Six M5 screw terminals on a three-pole, 25 A motor starter each need a clamp between the screw's 8.8 mm lock washer and a brass contact bar, 10 mm wide and 2 mm thick, that carries the current. On the line side it grips a 4 to 6 mm² conductor, up to about 3.1 mm thick, laid beside the screw; on the load side it grips a 10 mm wide, 1.5 mm thick copper fork that slides in once the screw is slack. From the screw's axis there is 9.3 mm to the nearest barrier and 6 mm to the cover's wall behind, neighbouring terminals are 22 mm apart and their clamps must stay at least 5.5 mm from each other, and 300,000 clamps are needed a year for open gear in cabinets.

A flat washer would turn with the screw and let the conductor creep out sideways. This clamp is a saddle: its two sides, turned down 4 mm, straddle the contact bar with 0.8 mm of play each. Even raised by a 3.1 mm conductor they still reach 0.9 mm down beside the bar, so the clamp can't turn.

The sides also fence in the conductor. Between the screw and each side there is 5.8 - 2.5 = 3.3 mm, just enough for 6 mm².

Over the outsides the clamp is 14.6 mm wide, which leaves 22 - 14.6 = 7.4 mm to the next phase. The gripping plate is 11 mm long, while the sides are only 7 mm, so the plate's ends stay clear of the bends.

The bar carries the current, so the clamp can be cheap mild steel, stamped in a progressive die and zinc plated against rust. At 1.5 mm it is thick enough, because the lock washer presses almost directly over the conductor. The hole is 5.3 mm.

CAD program (FreeCAD, mm):

```python
"""Main clamp."""

import FreeCAD as App
import Part
from FreeCAD import Vector

CONTACT_W = 10
MAIN_CLAMP_T = 1.5

# A strip of thickness t, with bends of inside radius r
t, r = MAIN_CLAMP_T, 0.8
x = CONTACT_W / 2 + r  # inside face of each leg
width = 7
strip = Part.makeBox(2 * (x + t), width, 4 + t, Vector(-x - t, -width / 2, -4))
strip = strip.cut(Part.makeBox(2 * x, width, 4, Vector(-x, -width / 2, -4)))
for z, radius in ((t, r + t), (0, r)):
    bends = [e for e in strip.Edges
             if abs(e.CenterOfMass.z - z) < 1e-4 and abs(e.Length - width) < 1e-4]
    strip = strip.makeFillet(radius, bends)

# Contact plate with rounded corners
plate = Part.makeBox(CONTACT_W, 11, t, Vector(-CONTACT_W / 2, -5.5, 0))
plate = plate.makeFillet(1, [e for e in plate.Edges if abs(e.Length - t) < 1e-4])

bore = Part.makeCylinder(5.3 / 2, t + 2, Vector(0, 0, -1))

clamp = strip.fuse(plate).cut(bore).removeSplitter()

result = clamp
Part.show(result)
```
